- Seals the screw cap of a drone's 10 L pesticide tank against splashing in flight. No pressure: the cap has a vent in its middle.
- Neck: HDPE, 104 mm bore. Its flat end runs from the bore out to 111 mm, where a chamfer begins.
- Cap: polypropylene, with a flat inner face in a round recess 110.0 mm across and 1 mm deep. Screwed home, that face stands 1.6 mm above the neck's end.
- The seal must stay in the cap when it is taken off, and slide on the neck while the cap turns.
- Water-based pesticides and liquid fertiliser, 0 to 40 °C, opened at every refill.
- 2,000 a year, plus spares.

A flat ring suits two flat faces, and it can be cut from sheet on a steel-rule die. EPDM stands water-based sprays and fertiliser.

The sheet is closed-cell EPDM sponge, 2 mm thick. In the 1.6 mm gap it is squeezed by 0.4 mm, or 20%, enough to follow a slightly uneven plastic neck. In solid EPDM that would make the cap too hard to turn: at 60 Shore A it takes about 1 MPa, or 1,000 N on the 1,000 mm² of neck under the ring. With friction of 0.3 at the seal and 0.2 in the thread, both about 55 mm from the axis, that is 27 N m, and a hand gives about 8. The sponge takes about 0.05 MPa: 50 N, and under 2 N m.

The outside is 110.2 mm, a little over the recess, which centres the ring as it is pressed in. The fit alone doesn't hold it: the die cut strays by about 0.5 mm and the moulded recess by 0.3 mm, so a ring can be 0.6 mm too small, and without glue it would fall out. A larger outside doesn't cure this, since sponge is too soft to spring: even 1 mm over the recess, it holds with only about 0.1 N. The sponge therefore has an adhesive back made for polypropylene, which sticks the ring to the cap's face. As the cap turns, the neck drags on the ring with 0.3 × 50 N = 15 N, under 0.01 MPa on the 1,700 mm² of adhesive. A worn ring can be peeled off and replaced by hand.

The inside is 100 mm, which laps 2 mm past the neck's bore. The flat end is therefore covered from its inner edge even if the cap sits off centre, and the vent stays clear.

CAD program (CadQuery, mm):

```python
"""Cap seal, cut from closed-cell EPDM sponge. Its upper face has the adhesive back, and sticks to the cap."""

import cadquery as cq

NECK_D = 114
CAP_SEAL_T = 2


def tube(outer, bore, length):
    """A length of tube along z."""
    return cq.Workplane("XY").circle(outer / 2).circle(bore / 2).extrude(length)


CAP_SEAL = (NECK_D - 3.8, NECK_D - 14)  # outside, 0.2 over the cap's recess, and inside

result = tube(*CAP_SEAL, CAP_SEAL_T)
```
